We need 250 a year of the part that carries a welding table on its reducer. With the output face as z = 0: the output is 168 mm across, free for 5 mm below, down to the reducer's fixed case, with eight M12 threads on a 130 circle, the first at 22.5°, and on the same circle an 8 mm dowel at 0° and a grease outlet at 90°; a 60 × 75 × 8 seal lies from 0 to 8 on a fixed 60 mm tube that ends at 7, and a live 36 mm shaft passes through the middle. The table's insulation lies on top at 35, located and bolted through eight 24 mm insulating bushes on a 350 circle, six every 60° from 0° and two at 90° and 270°. The bolts pull a 3 mm laminate ring, 306 to 394 mm across, and a 12 mm steel ring, 314 to 386, up from below, and end 1.3 mm under the steel; the fixed housing there tops out at −7, and between 278 and 308 mm across at +1. Load: 500 kg, 1,000 N m of tilting moment, 2,900 N m peak torque.

A 400 mm disc with a hub below and a well above can be drawn straight out of sand with no core, so I cast it in grey iron and machine both sides.

The rim's underside sets the proportions. Laminate and steel ring take 15 mm, so I face the underside at 14. The steel ring then ends at −1 and the bolts at −2.3, 4.7 mm above the housing, and the steel ring's bore passes the housing's raised part with 3 mm all round. That leaves 21 mm of rim round the reamed 24 mm bush holes, and a wide flat top that supports the table's insulation.

The hub has a recess of 168, 3 mm deep, which centres it on the output. Above it a well about 165 mm across leaves 22 mm of metal under the M12 heads, whose tops end at 34, just below the table's face. The spot faces there are milled 3 mm into the cast floor.

The centre stays as cast at about 54 mm, with 9 mm of air round the live shaft, and only the seal's seat is bored. The grease outlet is tapped M8 for a plug.

CAD program (OpenSCAD, mm):

```openscad
// Faceplate.

$fn = 96;

LEAD_IN = 0.8;
DRILL_POINT = 140;
STOCK = 3;

// hollow cycloidal reducer 36.75:1, 1180 N m, flange 250
OUT = 168;
OUT_CIRCLE = 130;
OUT_COUNT = 8;
RECESS = 3;
CLEAR = 13.5;  // M12
SINK = 20;

DOWEL = 8;  // clocks each cycloidal output
DOWEL_L = 16;
TUBE_CORE = 54;
TUBE_SEAL_D = 75;  // DIN 3760, keeps the reducer's grease out of the tube round the live shaft
TUBE_SEAL_H = 8;
OUTLET_M = 8;
HUB_WALL = 22;
FACEPLATE_D = 400;
FACEPLATE_H = 35;
FACEPLATE_CIRCLE = 350;
FACEPLATE_UNDER = FACEPLATE_H - 23;
BUSH_D = 24;
BUSH_SEAT = FACEPLATE_UNDER + 2;
eps = 0.5;

function unit(v) = v / norm(v);

// The arc of radius r that rounds corner p between its neighbours a and b.
function rounded(a, p, b, r, n = 16) =
    let (u = unit(a - p), v = unit(b - p),
         half = acos(u * v) / 2,
         c = p + unit(u + v) * r / sin(half),
         s = p + u * r / tan(half) - c,
         e = p + v * r / tan(half) - c,
         start = atan2(s[1], s[0]),
         turn = (atan2(e[1], e[0]) - start + 540) % 360 - 180)
    [for (k = [0:n]) c + r * [cos(start + turn * k / n), sin(start + turn * k / n)]];

function point_of(d) = d / 2 / tan(DRILL_POINT / 2);

// Places evenly spaced on a circle
module circle_of(count, d, start = 0)
    for (k = [0:count - 1])
        rotate(start + 360 * k / count) translate([d / 2, 0, 0]) children();

// Half section of a bore with a lead-in, open downwards at z
module seat(d, z, depth)
    polygon([
        [0, z + depth], [d / 2, z + depth], [d / 2, z + LEAD_IN],
        [d / 2 + LEAD_IN + eps, z - eps], [0, z - eps]
    ]);

module faceplate_form() {
    top = FACEPLATE_H + STOCK;
    low = -RECESS - STOCK;
    well = HUB_WALL + STOCK;
    hub = [100, low];
    rim_under = [FACEPLATE_D / 2, FACEPLATE_UNDER];
    well_edge = [83, top];
    well_bore = [(TUBE_CORE + 1) / 2, well];
    polygon(concat(
        [[(TUBE_CORE + 1.5) / 2, low], hub],
        rounded(hub, [107, FACEPLATE_UNDER], rim_under, 8),
        [rim_under, [(FACEPLATE_D - 1.5) / 2, top], well_edge],
        rounded(well_edge, [81, well], well_bore, 4),
        [well_bore, [TUBE_CORE / 2, FACEPLATE_UNDER]]
    ));
}

module turned_faceplate()
    rotate_extrude($fn = 240)
        difference() {
            faceplate_form();
            // Hub face
            translate([0, -RECESS - STOCK - 1]) square([104, STOCK + 1]);
            // P2 output recess
            seat(OUT, -RECESS, RECESS);
            // Tube seal seat
            seat(TUBE_SEAL_D, 0, TUBE_SEAL_H);
            // Table face
            translate([0, FACEPLATE_H]) square([FACEPLATE_D / 2 + 3, STOCK + 1]);
            // Seat of the insulating ring
            translate([FACEPLATE_D / 2 + 2 - 52, BUSH_SEAT - STOCK]) square([52, STOCK]);
        }

// Reamed upwards from z = 0, over the deeper drilled pilot
module dowel_hole() {
    depth = DOWEL_L / 2 + 1;
    core = DOWEL - 0.2;
    rotate_extrude()
        polygon([
            [0, -1], [DOWEL / 2, -1], [DOWEL / 2, depth], [core / 2, depth],
            [core / 2, depth + 1], [0, depth + 1 + point_of(core)]
        ]);
}

module screw_seat()
    translate([0, 0, HUB_WALL]) cylinder(d = SINK, h = 2 * STOCK + 1);

difference() {
    turned_faceplate();

    // P2 output holes and screw seats
    circle_of(OUT_COUNT, OUT_CIRCLE, 180 / OUT_COUNT) {
        translate([0, 0, -1]) cylinder(d = CLEAR, h = HUB_WALL + STOCK + 2);
        screw_seat();
    }

    // P2 dowel hole
    translate([OUT_CIRCLE / 2, 0, 0]) dowel_hole();

    // Grease outlet, between two of the output's screws
    translate([0, OUT_CIRCLE / 2, 0]) {
        translate([0, 0, -1]) cylinder(d = OUTLET_M, h = HUB_WALL + 2);
        screw_seat();
    }

    // Bush holes: table bolts and table pins
    circle_of(6, FACEPLATE_CIRCLE)
        translate([0, 0, FACEPLATE_UNDER - 1]) cylinder(d = BUSH_D, h = FACEPLATE_H - FACEPLATE_UNDER + 2);
    circle_of(2, FACEPLATE_CIRCLE, 90)
        translate([0, 0, FACEPLATE_UNDER - 1]) cylinder(d = BUSH_D, h = FACEPLATE_H - FACEPLATE_UNDER + 2);

    // Zero mark: a drilled dot on each link of an axis. In line, the two give its zero within a turn of the motor, and the encoder gives the rest
    translate([-FACEPLATE_D / 2 + 3, 0, FACEPLATE_UNDER + 7])
        rotate([0, -90, 0]) cylinder(d = 3, h = 3 + STOCK + 1);
}
```
